An idler wheel on a tracked toy needs a fixed axle that also keeps it from coming off. Measured outward from the face of the hull's ABS boss, the boss has a 2.97 mm bore 16 mm deep; the wheel, with bores of 3.2 and 3.3 mm, fills 0.3 to 28.8 mm, ends in a hub face 5.4 mm across, and turns at 270 rpm under up to 15 N at 15.8 mm. Nothing may stand out more than 3 mm beyond the hub, the toy is used in dry rooms, and 200,000 axles are needed a year.

The pin stands out of the boss like a cantilever, so bending sets its diameter: 15 N × 15.8 mm = 237 N mm, which on 3 mm of steel is 89 MPa. That is well within a mild cold-heading steel, and the wheel's middle sags by only 0.02 mm.

A head holds the wheel on without a clip or a screw. Heading wire forms it in one blow at this volume, with no chips. It is 5.2 mm across, just inside the hub's face, and 0.9 mm thick.

The shank is 44.7 mm long. 15.7 mm of it goes into the boss, where 0.03 mm of interference grips it, and the head then stops 29.0 mm out. The wheel is 28.5 mm long, so it keeps 0.5 mm of end play. The inner end has a small bevel that leads it into the bore.

The part in build123d (millimetres):

```python
"""Idler pin. Z points outward from its inner end, which lies 15.7 mm inside the face of the hull's boss.

TRACK_X and IDLER_PIN_END are measured from the robot's middle, HUB_FACE from the track's middle.
"""

from build123d import *

AXLE_D = 3
TRACK_X = 47.5
HUB_FACE = 13
IDLER_PIN_END = 16


def pin_profile(d, length, head_d=0, head=0):
    """Radius and height round a pin that stands on its point."""
    r, edge = d / 2, d / 10
    plain = [(r, length - edge), (r - edge, length)]
    headed = [(r, length), (head_d / 2, length), (head_d / 2, length + head - 0.3), (head_d / 2 - 0.3, length + head)]
    return [(0, 0), (r - edge, 0), (r, edge), *(headed if head else plain), (0, length + head)]


IDLER_PIN = pin_profile(AXLE_D, TRACK_X + HUB_FACE + 0.2 - IDLER_PIN_END, 5.2, 0.9)
profile = IDLER_PIN

with BuildPart(mode=Mode.PRIVATE) as part:
    with BuildSketch(Plane.XZ):
        Polygon(*profile, align=None)
    revolve(axis=Axis.Z)

result = part.part
```
